This is the body of a subsea gripper. It carries two fingers and is the cylinder for the piston that shuts them. Let z = 0 be the roll motor's front face, forward positive.

The motor has a 30 mm bore, 18 mm deep, and M8 threads at y = ±23. A dowel hole, 8.1 mm wide and 8 deep, lies at x = −23. Oil comes through the bore's floor and at x = 22.

The piston is 22 mm across, with a 14 mm rod and 14 mm stroke; with the jaw shut it spans z = −4 to 6. Its crosshead comes back to z = 19. The fingers turn on 10 mm pins along y, at x = ±13, z = 68; with spacers they are 24 mm wide.

Oil pressure is 210 bar, peak roll torque 90 N m. Sea water to 3,000 m; it needs an anode. Eight a year.

Most of its faces are round about the roll axis, so I turn it to 64 mm from 6061-T6 bar and then mill the slot. It is hard-anodised, then painted outside.

A spigot enters the motor's bore and ends at z = −17, 1 mm short of the floor. The 22 mm piston bore runs inside it, which keeps the hand short. One groove holds an O-ring and a back-up ring, because at 210 bar a bare ring could creep into the 0.06 mm gap.

The finger slot is 24.4 mm wide and starts at z = 17, 2 mm behind the crosshead. That leaves an 8 mm floor, which holds the rod's seal and wiper grooves.

Oil for opening enters at x = 22 and reaches the rod side through a 3 mm cross-drilling.

A pressed 8 mm dowel can take the torque alone: 90 N m / 23 mm = 3.9 kN. Two 14 mm channels let a key reach the M8 screws from the front. They leave thin walls beside the slot and finger pins. An M6 thread takes the anode. I mask this thread and its 20 mm seat before hard-anodising and painting, because the coats insulate and the anode protects the hand only through bare metal.

The part in CadQuery (millimetres):

```python
"""Hand."""

from math import cos, radians, sin
import cadquery as cq

SIDES = (-1, 1)
CLEAR = {3: 3.2, 4: 4.5, 5: 5.5, 6: 6.6, 8: 9, 10: 11, 12: 13.5, 16: 17.5, 20: 22}


def polar(radius, angle):
    return radius * cos(radians(angle)), radius * sin(radians(angle))


def groove(radius, root, z, width):
    return [(radius, z), (root, z), (root, z + width), (radius, z + width)]


LOCK_Z = 18
HAND_ANODE = (30, 135, 12)
HAND_SCREWS = [(0, -23), (0, 23)]
HAND_FLANGE = 12
HAND_DOWEL = (-23, 0)
HAND_DOWEL_SEAT = 7.98
HAND_DOWEL_DEPTH = 10
FINGER_PIVOT = (13, 68)
HAND_SLOT = 24.4
HAND_SLOT_Z = 17
HAND_PORT = (22, 6.5)
PORT_SEAT = 1.2
JAW_BORE = 11
JAW_SEAL_Z = 10
JAW_WIPER_Z = 14.2
JAW_SEAL_W = 2.2
HAND_SEAL_ROOT = 13.8
HAND_SEAL_Z = -11
HAND_SEAL_W = 3.15
HAND = [(JAW_BORE, -16.5), (JAW_BORE + 0.5, -17), (14.97 - 0.5, -17), (14.97, -16.5),
        *groove(14.97, HAND_SEAL_ROOT, HAND_SEAL_Z, HAND_SEAL_W), (14.97, 0), (31, 0), (32, 1), (32, 62), (31, 79), (7, 79),
        *groove(7, 9, JAW_WIPER_Z, 2)[::-1], *groove(7, 9.45, JAW_SEAL_Z, JAW_SEAL_W)[::-1], (7, 9), (JAW_BORE, 9)]


def holes(points, d, depth, z=0):
    return cq.Workplane("XY", origin=(0, 0, z)).pushPoints(points).circle(d / 2).extrude(depth)


def cross_hole(origin, d, depth):
    return cq.Workplane("YZ", origin=origin).circle(d / 2).extrude(depth)


slot = (
    cq.Workplane("XY", origin=(0, 0, HAND_SLOT_Z))
    .box(80, HAND_SLOT, 90 - HAND_SLOT_Z, centered=(True, True, False))
    .edges("|X and <Z")
    .fillet(5)
)

part = (
    cq.Workplane("XZ")
    .polyline(HAND)
    .close()
    .revolve(360, (0, 0, 0), (0, 1, 0))
    .cut(slot)
    .cut(holes([(HAND_PORT[0], 0)], 2.5, HAND_PORT[1]))  # oil to the rod side
    .cut(cross_hole((32, 0, HAND_PORT[1]), 3, -24))
    .cut(cross_hole((32, 0, HAND_PORT[1]), 4, -5))
    .cut(holes([(HAND_PORT[0], 0)], 7, PORT_SEAT))
    .cut(holes([HAND_DOWEL], HAND_DOWEL_SEAT, HAND_DOWEL_DEPTH))
    .cut(holes(HAND_SCREWS, CLEAR[8], HAND_FLANGE))
    .cut(holes(HAND_SCREWS, 14, 80, HAND_FLANGE))
)

pivots = [(s * FINGER_PIVOT[0], FINGER_PIVOT[1]) for s in SIDES]
part = part.cut(cq.Workplane("XZ").pushPoints(pivots).circle(5).extrude(32, both=True))
for s in SIDES:
    part = part.cut(cross_hole((s * FINGER_PIVOT[0], LOCK_Z, FINGER_PIVOT[1]), 5, s * 20))

radius, angle, z = HAND_ANODE
anode_seat = cq.Plane(origin=(*polar(radius, angle), z), xDir=(0, 0, 1), normal=(*polar(1, angle), 0))
part = part.cut(cq.Workplane(anode_seat).circle(10).extrude(3))
part = part.cut(cq.Workplane(anode_seat).circle(3).extrude(-11))

result = part
```
